A gearbox turns a syringe pump's selector valve through this shaft. Distances are back from the pump's front face.

In front, the valve's 3 mm blade sits 1 mm off centre and reaches back to the face; the valve leaves 5 mm free ahead of it. It must fit one way only. A plastic bush, bore 10, spans 2.35 to 7.35 and centres the shaft. A slotted disc (bore 10.1) has its rear face at 23.25, with M2 screws 7.25 to either side and a 2 mm peg at 7.25, square to them, on the side to which the blade is offset. Two 8 mm flanged bushes carry the shaft, their outer faces at 28.85 and 40.85. Behind them goes a wheel, 6 mm hexagon bore, drawn on by an M3 screw whose washer seats at 47.05. Torque is 1 N m, 2.5 at most. Drips from the valve are possible. 500 a year.

Drips rule out plain steel, and the shape is mostly turning, so I use 303 stainless.

From the disc's seat back the diameters step down, which lets the shaft slide into the bushes from the front. A 9.95 mm coupler runs in the plastic bush. A 20 mm flange carries the disc, its two screws and the peg. A 12 mm collar bears on the front bush. The journal is 7.97 mm and 12.4 mm long, which gives 0.2 mm of float at each end.

The rear is milled to a hexagon 6.02 mm across, a light press in the wheel. It ends 0.2 mm short of the washer, so the M3 screw really clamps. Around that thread, 2.5 N m twists the section at about 2,500/40 = 63 MPa.

The shaft ends 4 mm ahead of the face. Its blade slot, 6 mm deep and 1 mm off centre, then stops short of the plastic bush. Sloped lead-ins help the blade enter. The slot is 3.1 mm wide: at 3 mm, the same as the blade, it would leave no play, and the blade might not enter.

The part in build123d (millimetres):

```python
"""Valve shaft. Its rear end is z = 0, 46.85 behind the pump's front face, and +z points forward. The hexagon's flats bear 100 MPa at 2.5 N m, under half the yield of 303."""

import functools
import math
from build123d import *

PLATE = 6.35  # thickness of the pump's front plate
DOWEL_FIT = 0.02  # reamed so much under to hold a pin, and over to slip on it
PEG_D = 2
PEG_MOUTH = 2.4
LEAD_IN = 0.4  # chamfer on bores, spigots and shaft ends
PRESS = 0.02
BRACKET_L = 56.5
BRACKET_T = 2
VALVE_MOTOR_X = -PLATE - BRACKET_L
GUIDE_PLAY = 0.05
CASE_L = 19
CAVITY_L = 15.5
NOSE_L = 9
COVER_T = 3
CASE_X = VALVE_MOTOR_X + BRACKET_T + COVER_T
BUSH_BORE = 8
BUSH_T = 1
BUSH_SINK = 2.5
END_FLOAT = 0.2
RUN = 0.03
WHEEL_L = 8
WHEEL_X = CASE_X + CAVITY_L + BUSH_SINK - BUSH_T - END_FLOAT - WHEEL_L
HEX_AF = 6
HEX_CORNERS = 6.7
HEX_LEAD_IN = 0.6
WHEEL_M = 3
WHEEL_TAP = 6.5
WHEEL_RECESS = 2
WHEEL_DRAW = 0.2
HEX_L = WHEEL_L - WHEEL_RECESS - WHEEL_DRAW
VALVE_SHAFT_X = WHEEL_X + WHEEL_L - HEX_L
JOURNAL_L = CASE_L + NOSE_L - CAVITY_L - BUSH_SINK + 2 * BUSH_T + 2 * END_FLOAT
COUPLER_D, THRUST_D, THRUST_L, DISC_SEAT_D, DISC_SEAT_L = 10, 12, 1.4, 20, 4
BLADE_W, BLADE_DEEP, BLADE_OFFSET = 3, 6, 1  # the slot lies off centre, so the valve's blade enters one way only
BLADE_PLAY = 0.1  # the slot is so much wider than the blade
BLADE_LEAD_IN, BLADE_LEAD_ANGLE = 0.8, 30  # on both edges of the slot
COUPLER_OUT = 4  # the shaft ends so far ahead of the face, which keeps its slot clear of the guide bush
VALVE_SHAFT_L = COUPLER_OUT - VALVE_SHAFT_X
DISC_SEAT_END = HEX_L + JOURNAL_L + THRUST_L + DISC_SEAT_L
DISC_M = 2
DISC_SCREW_R = 7.25
INDEX_PEG = (DISC_SCREW_R, 0)  # a single peg: the disc goes on one way only
PITCH = {2: 0.4, 2.5: 0.45, 3: 0.5, 4: 0.7, 5: 0.8}
CORE = {2: 1.6, 2.5: 2.05, 3: 2.5, 4: 3.3}
DOWN = (180, 0, 0)


def turned(*profile):
    """A solid of revolution about z, through the points (radius, z)."""
    with BuildPart() as solid:
        with BuildSketch(Plane.XZ):
            with BuildLine():
                Polyline(*profile, close=True)
            make_face()
        revolve(axis=Axis.Z)
    return solid.part


def hexagon(af):
    with BuildSketch() as section:
        RegularPolygon(af / 2, 6, major_radius=False)
    return section.sketch


def drill_point(d):
    return d / 2 / math.tan(math.radians(59))


def pilot_depth(m, depth):
    """The tapping drill goes two pitches deeper than the thread."""
    return depth + 2 * PITCH[m]


@functools.cache
def tapped(m, depth):
    """Room of a blind tapped hole, down from z = 0."""
    r, deep = CORE[m] / 2, pilot_depth(m, depth)
    return turned((0, 0), (m / 2, 0), (m / 2, -depth), (r, -depth), (r, -deep), (0, -deep - drill_point(CORE[m])))


def rod(d, length):
    """Room of a plain hole, down from z = 0."""
    return turned((0, 0), (d / 2, 0), (d / 2, -length), (0, -length))


def cut(room, way, *points):
    """Takes the room out of the piece being built at each point, its mouth facing that way."""
    with Locations(*[Location(p, way) for p in points]):
        add(room, mode=Mode.SUBTRACT)


def valve_shaft_profile():
    """(radius, z), from the wheel's seat to the coupler."""
    seat, journal, nose, c = HEX_CORNERS / 2, (BUSH_BORE - RUN) / 2, (COUPLER_D - GUIDE_PLAY) / 2, LEAD_IN
    thrust = HEX_L + JOURNAL_L
    return [(seat - HEX_LEAD_IN, 0), (seat, HEX_LEAD_IN), (seat, HEX_L), (journal, HEX_L), (journal, thrust), (THRUST_D / 2, thrust), (THRUST_D / 2, thrust + THRUST_L),
            (DISC_SEAT_D / 2, thrust + THRUST_L), (DISC_SEAT_D / 2, DISC_SEAT_END), (nose, DISC_SEAT_END), (nose, VALVE_SHAFT_L - c), (nose - c, VALVE_SHAFT_L)]


BLADE_MOUTH = (BLADE_W + BLADE_PLAY) / 2 + BLADE_LEAD_IN
BLADE_VEE = BLADE_MOUTH / math.tan(math.radians(BLADE_LEAD_ANGLE))  # the two lead-ins would meet at this depth

with BuildPart() as shaft:
    add(turned((0, 0), *valve_shaft_profile(), (0, VALVE_SHAFT_L)))
    with BuildSketch():
        Circle(BUSH_BORE / 2)
        add(hexagon(HEX_AF + PRESS), mode=Mode.SUBTRACT)
    extrude(amount=HEX_L, mode=Mode.SUBTRACT)
    cut(tapped(WHEEL_M, WHEEL_TAP), DOWN, (0, 0, 0))
    with BuildSketch(Plane.XZ):
        with Locations((BLADE_OFFSET, VALVE_SHAFT_L)):
            Rectangle(BLADE_W + BLADE_PLAY, BLADE_DEEP, align=(Align.CENTER, Align.MAX))
            Polygon((BLADE_MOUTH, 0), (-BLADE_MOUTH, 0), (0, -BLADE_VEE), align=None)
    extrude(amount=COUPLER_D, both=True, mode=Mode.SUBTRACT)
    cut(rod(DISC_M, DISC_SEAT_L), (0, 0, 0), *[(0, s * DISC_SCREW_R, DISC_SEAT_END) for s in (-1, 1)])
    with Locations((*INDEX_PEG, DISC_SEAT_END)):
        CounterSinkHole((PEG_D - DOWEL_FIT) / 2, PEG_MOUTH / 2, depth=DISC_SEAT_L, counter_sink_angle=90)

result = shaft.part
```
